This part closes the lower end of a boat's battery pack, latches it in the keel and gives the hand its hold. Depths count from the ASA case's lower edge, 53.2 mm across, with a 51.1 mm lip inside and a ledge 1.7 mm up. Three 21.2 mm cells, centred 12.9 mm from the axis and one of them toward the stern, end 20 mm below, on foam pads 3 mm thick; the 47.4 mm holder round their ends, which has a flat 20.7 mm from the axis between each two cells, reaches 1.2 mm lower. The pack slides up through a 54.9 mm opening, and the outer face continues the keel, from about 47 mm deep at the bow side to 22 at the stern side. A level catch seat lies at 44.9 mm on the bow side, split by a 10 mm finger notch. Port and starboard, fingers have room out to 41 mm from the axis. The pack weighs 0.27 kg and takes roughly 20 N to pull out. The joint must be watertight for good; 5,000 a year.

Cap and case must become one sealed body, so the cap is ASA like the case and is welded by ultrasound. A spigot centres it in the case's lip, and a ridge 0.5 mm wide and 0.4 high on its top melts against the ledge.

The catch is part of the moulding. A U-shaped gap frees a tongue 16 mm wide, at most 2.4 thick and about 30 long. Two barbs, one each side of the finger notch, reach 28.5 mm from the axis and overlap the opening's edge by 1.1 mm. The gap's back stops the tongue after 2.2 mm, where the strain is 1.5 x 2.4 x 2.2 / 30² = 0.9%, harmless for ASA.

Two lips, 11 mm wide and 3 thick, reach 30 mm from the axis, so finger and thumb can pull behind them. Inside, three ribs end 2.1 mm under the cells and squeeze the pads, which takes up the cells' tolerance.

A slide in the mould forms the tongue's face and barbs. The gate hides at the tip of a lip.

The part in FreeCAD (millimetres):

```python
"""Battery cap. The origin lies on the pack's axis, 63 mm above the case's lower edge; z runs up and x toward the stern."""

import math

import FreeCAD as App
import Part
from FreeCAD import Vector

WALL = 2.2
CORNER_R = WALL / 2  # in the corners between walls
DRAFT, LEAST_DRAFT = 1.0, 0.6
KEEL = -112
COVER_ROWS = [(KEEL, -72, 24, 28), (-107.5, -77.5, 51, 36), (-101, -83, 68, 43.5), (-90, -91, 84, 52.5), (-77, -100, 98, 60.5),
              (-62, -109, 110, 67), (-46, -117.5, 119.5, 71.7), (-34, -123, 124.5, 73.8)]
BATTERY_X = 63
BATTERY_D = 53.2
BATTERY_JOINT = -63
CELL_Z = -83
RIDGE_W, RIDGE_H, SEAM_GAP = 0.5, 0.4, 0.2  # energy director of the pack's ultrasonic welds, and the gap that their outer seams keep when it has melted
CAP_LEDGE = BATTERY_JOINT + 1.7
CATCH_W, CATCH_BACK, CATCH_STOP, CATCH_ROOT, BARB_Z, BARB_R, FINGER_W = 16, 24.5, 22.9, -78, -107.9, 28.5, 10  # root and barbs
GRIP_X = -2
GRIP_W = 11
GRIP_REACH = 30
GRIP_T = 3
PAD_ROOM = 2.1


def slope(degrees):
    return math.tan(math.radians(degrees))


def polar(r, degrees):
    return r * math.cos(math.radians(degrees)), r * math.sin(math.radians(degrees))


def ring_of(r, count, start=0):
    return [polar(r, start + 360 * k / count) for k in range(count)]


def panel(length, width, r=0, at=(0, 0), z=0):
    """The outline of a rectangle at height z, with its corners rounded to r."""
    corners = [(at[0] + i * (length / 2 - r), at[1] + j * (width / 2 - r)) for i, j in ((-1, -1), (1, -1), (1, 1), (-1, 1))]
    if not r:
        return Part.makePolygon([Vector(x, y, z) for x, y in [*corners, corners[0]]])
    arcs = []
    for k, (x, y) in enumerate(corners):
        arcs.append([Vector(x, y, z) + Vector(*polar(r, 180 + 90 * k + turn), 0) for turn in (0, 45, 90)])
    edges = []
    for arc, following in zip(arcs, [*arcs[1:], arcs[0]]):
        edges += [Part.Arc(*arc).toShape(), Part.LineSegment(arc[2], following[0]).toShape()]
    return Part.Wire(edges)


def block(length, width, at, z, depth, taper, r=0):
    """A block from a panel at z to z + depth, which narrows on the way by the taper."""
    inset = abs(depth) * slope(taper)
    end = panel(length - 2 * inset, width - 2 * inset, r - inset if r else 0, at, z + depth)
    return Part.makeLoft([panel(length, width, r, at, z), end], True, True)


def oval(a, b, z=0, x=0):
    ellipse = Part.Ellipse(Vector(x, 0, z), a, b)
    return Part.Wire([Part.ArcOfEllipse(ellipse, math.radians(start), math.radians(start + 90)).toShape() for start in (-45, 45, 135, 225)])


def turned(*points):
    """A half section (radius, z), revolved about z."""
    face = Part.Face(Part.makePolygon([Vector(x, 0, z) for x, z in [*points, points[0]]]))
    return face.revolve(Vector(0, 0, 0), Vector(0, 0, 1), 360)


def boss(d, z0, z1, draft=DRAFT):
    """A round boss or core, d across at z0 and narrowing down toward z1."""
    return Part.makeCone(d / 2 - (z0 - z1) * slope(draft), d / 2, z0 - z1, Vector(0, 0, z1))


def middle(edge):
    return edge.valueAt((edge.FirstParameter + edge.LastParameter) / 2)


def stands_out(solid, edge):
    """Whether an edge of the solid is sharp and stands out, rather than lies in a corner."""
    at = middle(edge)
    first, *rest = [face.normalAt(*face.Surface.parameter(at)) for face in solid.ancestorsOfType(edge, Part.Face)]
    return any(first.cross(second).Length > 0.25 and not solid.isInside(at + (first - second) * 0.01, 1e-6, False) for second in rest)


def egg(rows, inset=0.0):
    """The smooth body through elliptic rows, or the one that lies a wall of that thickness inside it."""
    sections = []
    for k, (z, *sizes) in enumerate(rows):
        low, high = rows[max(k - 1, 0)], rows[min(k + 1, len(rows) - 1)]
        shifts = [inset * min(math.hypot(1, (high[i] - low[i]) / (high[0] - low[0])), 4) for i in (1, 2, 3)]
        bow, stern, half = sizes[0] + shifts[0], sizes[1] - shifts[1], sizes[2] - shifts[2]
        sections.append(oval((stern - bow) / 2, half, z, (bow + stern) / 2))
    return Part.makeLoft(sections, True, False, False, 8)


def cover_body(inset=0.0):
    """The keel cover's body, as it lies about the pack's axis."""
    body = egg(COVER_ROWS, inset)
    if inset:
        body = body.cut(Part.makeBox(400, 200, inset + 5, Vector(-200, -100, KEEL - 5)))
    return body.translated(Vector(-BATTERY_X, 0, 0))


def weld_ridge(r, z, way):
    """An energy director."""
    return turned((r - RIDGE_W / 2, z), (r + RIDGE_W / 2, z), (r, z + way * RIDGE_H))


def catch_slots(grow=0.0):
    """The U-shaped gap that frees the catch from the cap's wall. Its back stops the catch at 2.2 mm, before it is overstrained."""
    deep = KEEL - CATCH_ROOT - 3
    slots = block(10 + 2 * grow, CATCH_W + 3.6 + 2 * grow, (-CATCH_STOP - 5, 0), CATCH_ROOT + grow, deep, -LEAST_DRAFT)
    if not grow:
        slots = slots.cut(block(10, CATCH_W, (-CATCH_BACK - 5, 0), CATCH_ROOT, deep, LEAST_DRAFT))
    return slots


r = BATTERY_D / 2
body, inside, rib_top = cover_body(), cover_body(WALL), CELL_Z - PAD_ROOM

# the back of the catch's gap, the ribs under the cells and the wall are rounded into the floor
room = Part.makeCylinder(r + 5, BATTERY_JOINT + 3 - KEEL, Vector(0, 0, KEEL)).common(inside)
room = room.cut(catch_slots(1.8))
for angle in (0, 120, 240):
    rib = block(22, 1.3, (15, 0), rib_top, KEEL - CELL_Z, -LEAST_DRAFT)
    room = room.cut(rib.rotated(Vector(0, 0, 0), Vector(0, 0, 1), angle))
feet = [e for e in room.Edges if middle(e).z < rib_top and math.hypot(middle(e).x, middle(e).y) < r and stands_out(room, e)]
room = room.makeFillet(0.8, feet)
core = inside.common(boss(BATTERY_D - 4.6, BATTERY_JOINT + 2, KEEL, 0.8))
core = core.makeFillet(CORNER_R, [e for e in core.Edges if e.CenterOfMass.z < CATCH_ROOT])
room = room.common(core)

# they catch on the keel cover on both sides of the finger notch
barb_ring = turned((r + 0.1, BARB_Z), (BARB_R, BARB_Z), (BARB_R, BARB_Z + 0.8), (r + 0.3, BARB_Z + 5), (r + 0.1, BARB_Z + 5))
barbs = [barb_ring.common(block(10, 2.4, (-r, side * (FINGER_W / 2 + 1.4)), BARB_Z, 5, DRAFT)) for side in (1, -1)]

# the face runs on into the finger notches
lips = block(GRIP_W, 2 * GRIP_REACH, (GRIP_X, 0), -88, -24, -DRAFT, 2)
lips = lips.cut(body.translated(Vector(0, 0, GRIP_T)))

cap = boss(BATTERY_D, BATTERY_JOINT - SEAM_GAP, KEEL, -0.8).fuse(lips).common(body)
# welding spigot, whose chamfer leads it in and traps the flash
cap = cap.fuse(turned((0, BATTERY_JOINT - SEAM_GAP), (r - 1.1, BATTERY_JOINT - SEAM_GAP), (r - 1.15, CAP_LEDGE - 0.5), (r - 1.4, CAP_LEDGE), (0, CAP_LEDGE)))
cap = cap.cut(room)
cap = cap.fuse(weld_ridge(r - 1.72, CAP_LEDGE, 1))
cap = cap.cut(catch_slots())
for barb in barbs:
    cap = cap.fuse(barb)
skin = cover_body(0.7)
for x, y in ring_of(16, 3, 0):
    cap = cap.cut(Part.makeCylinder(3, -80 - KEEL, Vector(x, y, KEEL)).cut(skin))

result = cap
Part.show(result)
```
